A plastic spray tank hangs between a drone's four legs, and this part joins it to one of them: 4,000 a year. The leg is a 24 mm tube with a 1 mm wall that may not be drilled. From the leg's axis, the tank's flat flank runs parallel at 16.5 mm, and an M5 threaded insert, 10 mm across, lies in it 22 mm to one side. The tank comes out of its mould up to 0.7 mm off across the leg and several millimetres off along it. In a hard landing the part carries 240 N along the leg, in spray and wash water.

A collar that slides on the leg and is then pinched takes up any error along it. Across it, a 6.6 mm hole for the M5 screw gives 0.8 mm each way and is still smaller than the insert's face.

Collar, lug and tab all share one outline, so I extrude it in 6063-T6 and saw off 24 mm slices. After that come a slit, drilling, tapping and anodising.

The collar's wall is 2.5 mm. A 1.6 mm slit parts the lug into two ears, each about 8 mm thick so that they don't bend over. Two M3 screws sit 15 mm from the leg's axis. At 0.6 N m each pulls about 1 kN, and with a friction of 0.15 the collar holds some 600 N, less what its own bending takes. The 4 mm tab lies flat on the tank and is braced to the collar by a small web.

CAD program (build123d, mm):

```python
"""Tank hanger."""

import math
from build123d import *

def tan(angle):
    return math.tan(math.radians(angle))


def corners(x0, x1, y0, y1):
    return [(x0, y0), (x1, y0), (x1, y1), (x0, y1)]


CLEAR = {3: 3.4, 4: 4.5, 5: 5.5}
LEG_D = 24
HANGER_STAND = 16.5
HANGER_W, HANGER_D, HANGER_SLIT, HANGER_EARS = 24, 29, 1.6, (-9, 9)
HANGER_PINCH = [(15, z) for z in (-5.5, 5.5)]  # close to the leg in deep ears, and tightened to 0.6 N m
HANGER_TAB, HANGER_TAB_T, HANGER_HOLE = 22, 4, 6.6  # the wide hole and the sliding clamp take up the tank's scatter
X = Vector(1, 0, 0)
Y = Vector(0, 1, 0)
CUT = Mode.SUBTRACT


def facing(at, way):
    """The plane at a point whose normal is way."""
    return Plane(origin=at, z_dir=way)


def outline(points, radius=0, inset=0):
    """A polygon with rounded corners, set in by inset."""
    with BuildSketch() as flat:
        clockwise = sum(a[0] * b[1] - a[1] * b[0] for a, b in zip(points, [*points[1:], points[0]])) < 0
        Polygon(*(points[::-1] if clockwise else points), align=None)
        if radius:
            fillet(flat.vertices(), radius)
        if inset:
            offset(amount=-inset, kind=Kind.INTERSECTION)
    return flat.sketch


def prism(shape, start, end, lean=0, plane=Plane.XY, mode=Mode.ADD):
    """Extrudes a sketch or a list of corners from start to end along the plane's normal; its sides lean in by that angle."""
    shape, base = outline(shape) if isinstance(shape, list) else shape, plane.offset(start)
    with BuildPart() as solid:
        extrude(base * shape, amount=end - start, dir=plane.z_dir)
        if lean:
            sides = [f for f in solid.faces() if abs(f.normal_at().dot(plane.z_dir)) < 0.5]
            draft(sides, base, lean if end > start else -lean)
    add(solid.part, mode=mode)


def turned(points, plane=Plane.XY, mode=Mode.ADD, radius=0):
    """Revolves (radius, height) corners about the plane's normal."""
    with BuildSketch(Plane(plane.origin, x_dir=plane.x_dir, z_dir=-plane.y_dir)) as section:
        add(outline(points))
        if radius:
            fillet([v for v in section.vertices() if v.X > 0.01], radius)
    revolve(section.sketch, Axis(plane.origin, plane.z_dir), mode=mode)


def post(at, way, length, d, lean=0, mode=Mode.ADD):
    """A round boss from at along way; its side leans in by that angle."""
    turned([(0, 0), (d / 2, 0), (d / 2 - length * tan(lean), length), (0, length)], facing(at, way), mode)


def hole(at, way, length, d, lean=0):
    post(at, way, length, d, lean, CUT)


def drilled(holes):
    """Holes (at, way, depth, diameter)."""
    for at, way, depth, d in holes:
        hole(at, way, depth, d)


def block(x0, x1, y0, y1, z0, z1, radius=0, mode=Mode.ADD):
    prism(outline(corners(x0, x1, y0, y1), radius), z0, z1, mode=mode)


def hanger_section():
    """A collar with a lug that is slit into two ears, and a tab that lies on the tank's flank."""
    reach = HANGER_PINCH[0][0] + 4
    with BuildSketch() as section:
        Circle(HANGER_D / 2)
        add(outline(corners(0, reach, *HANGER_EARS), 1))
        fillet(section.vertices().filter_by_position(Axis.X, 0, HANGER_D / 2), 1.5)
        add(outline(corners(-HANGER_STAND, HANGER_TAB_T - HANGER_STAND, -HANGER_TAB - 8, 3), 1))
        add(outline([(HANGER_TAB_T - HANGER_STAND, -15), (-6, -12), (HANGER_TAB_T - HANGER_STAND, 0)]))
        Circle(LEG_D / 2, mode=CUT)
    return section.sketch


def tab_hole():
    return [((HANGER_TAB_T - HANGER_STAND, -HANGER_TAB, 0), -X, HANGER_TAB_T, HANGER_HOLE)]


def pinch_holes():
    return [((x, HANGER_EARS[1], z), -Y, HANGER_EARS[1] - HANGER_SLIT / 2, CLEAR[3]) for x, z in HANGER_PINCH]


def pinch_threads():
    return [((x, -HANGER_SLIT / 2, z), -Y, -HANGER_EARS[0], 3) for x, z in HANGER_PINCH]


with BuildPart() as hanger:
    prism(hanger_section(), -HANGER_W / 2, HANGER_W / 2)
    block(0, HANGER_D, -HANGER_SLIT / 2, HANGER_SLIT / 2, -HANGER_W, HANGER_W, mode=CUT)
    drilled(tab_hole() + pinch_holes() + pinch_threads())

result = hanger.part
```
